A belt turns the hollow input of a reducer in the foot of a robot arm. This is the driven pulley.

1. Belt: HTD 5M, 9 mm wide, 32 teeth on this pulley. The belt's middle runs 6.5 mm below the input's end face. The motor's pulley has flanges and guides the belt.
2. The input ends in a 42 mm rim with six M3 threads on a 35.5 mm circle. The pulley must centre on that rim, which can be reached only from below.
3. A cable tube, 27 mm in diameter, passes through the middle without touching.
4. Motor torque up to 3.9 N m, speed up to 6,000 rpm, both ways.
5. Dry, closed room; 800 a year.

Thirty-two teeth give a tip diameter of 49.8 mm, and the input's rim already takes 42 mm of it. So the pulley is a thin ring on a web, turned from 7075 bar, with the grooves and screw holes milled.

The web is 7 mm thick. Above it a 2 mm register fits over the rim and centres the pulley. Below it a 5 mm deep pocket hides the M3 heads. Under a groove the pocket's wall is 1.7 mm thick, which is why I choose the strong alloy. The belt pulls with 3.9 / 0.0255 = 153 N at most.

The bore is 29.5 mm, so the cable tube has 1.25 mm all round. The teeth are 14 mm long and reach 1 mm past the belt below. I leave flanges off, since the other pulley has them and the belt can then slip on from below. Tumbling breaks the edges that the belt runs past, and anodising hardens the teeth.

The part in FreeCAD (millimetres):

```python
"""Waist pulley."""

import math
import FreeCAD as App
import Part
from FreeCAD import Vector

CLEARANCE = {3: 3.4}
REGISTER = 2  # depth to which the input's rim enters the pulley

# A closed strain wave unit with a hollow input shaft
TAIL = 33.5
BORE = 29
INPUT = 42
INPUT_PCD = 35.5
INPUT_HOLES = 6

# A round-tooth belt and the grooves of its pulleys, whose round floors run out in flared flanks and rounded tips
PITCH = 5
WIDTH = 9
LAND = 0.57
GROOVE = 3.2
DEEP = 2.2
TIP = 0.5
GROOVE_FLARE = 6  # degrees, of each flank

TEETH = 32
J1_SEAT = 82
J1_BELT_LEVEL = 42
X, Z = Vector(1, 0, 0), Vector(0, 0, 1)
ORIGIN = Vector(0, 0, 0)


def polar(r, angle):
    return r * math.cos(math.radians(angle)), r * math.sin(math.radians(angle))


def circle_of(pcd, count):
    return [polar(pcd / 2, 360 * k / count) for k in range(count)]


def spun(profile):
    """A profile of (radius, level) turned about an axis."""
    points = [Vector(r, 0, z) for r, z in profile]
    return Part.Face(Part.makePolygon(points + points[:1])).revolve(ORIGIN, Z, 360)


J1_INPUT = J1_SEAT - TAIL


def tip_diameter():
    return TEETH * PITCH / math.pi - 2 * LAND


def groove_flank():
    """Half a groove on the x axis: the centre of its floor, the two ends of its flank, the centre of the tip's round, and where that meets the rim."""
    rim, r = tip_diameter() / 2, GROOVE / 2
    floor, along = X * (rim - DEEP + r), Vector(*polar(1, GROOVE_FLARE), 0)
    side = Z.cross(along)
    foot = floor + side * (r + TIP)
    centre = foot + along * (math.sqrt((rim - TIP) ** 2 - foot.dot(side) ** 2) - foot.dot(along))
    return floor, floor + side * r, centre - side * TIP, centre, centre * (rim / centre.Length)


def mirrored(p):
    return Vector(p.x, -p.y, p.z)


def arc(a, b, c):
    return Part.Arc(a, b, c).toShape()


def toothed_prism(start, end):
    """The toothed outline of the pulley, extruded from start to end."""
    floor, low, high, centre, crest = groove_flank()
    bisector = (high - centre) + (crest - centre)
    round_middle = centre + bisector * (TIP / bisector.Length)
    land_middle = Vector(*polar(tip_diameter() / 2, 180 / TEETH), 0)
    next_crest = Vector(*polar(tip_diameter() / 2, 360 / TEETH - math.degrees(math.atan2(crest.y, crest.x))), 0)
    tooth = [
        arc(mirrored(crest), mirrored(round_middle), mirrored(high)),
        Part.LineSegment(mirrored(high), mirrored(low)).toShape(),
        arc(mirrored(low), floor - X * (GROOVE / 2), low),
        Part.LineSegment(low, high).toShape(),
        arc(high, round_middle, crest),
        arc(crest, land_middle, next_crest),
    ]
    edges = [e.rotated(ORIGIN, Z, 360 * k / TEETH) for k in range(TEETH) for e in tooth]
    face = Part.Face(Part.Wire(edges))
    face.translate(Z * start)
    return face.extrude(Z * (end - start))


HALF_FACE = WIDTH / 2 + 1
foot = J1_BELT_LEVEL - HALF_FACE - J1_INPUT
web = 7
lead = 0.3

rim = tip_diameter() / 2
seat = INPUT / 2
bore = (BORE + 0.5) / 2

# The outer chamfers run on past the rim, which the toothed outline gives
blank = spun([
    (rim - lead, foot),
    (rim + 1, foot + lead + 1),
    (rim + 1, REGISTER - lead - 1),
    (rim - lead, REGISTER),
    (seat + lead, REGISTER),
    (seat, REGISTER - lead),
    (seat, 0),
    (bore + lead, 0),
    (bore, -lead),
    (bore, -web + lead),
    (bore + lead, -web),
    (seat, -web),
    (seat, foot + lead),
    (seat + lead, foot),
])
screws = [
    Part.makeCylinder(CLEARANCE[3] / 2, web + 1, Vector(x, y, -web - 0.5))
    for x, y in circle_of(INPUT_PCD, INPUT_HOLES)
]

pulley = toothed_prism(foot - 1, REGISTER + 1).common(blank)
result = pulley.cut(screws)
Part.show(result)
```
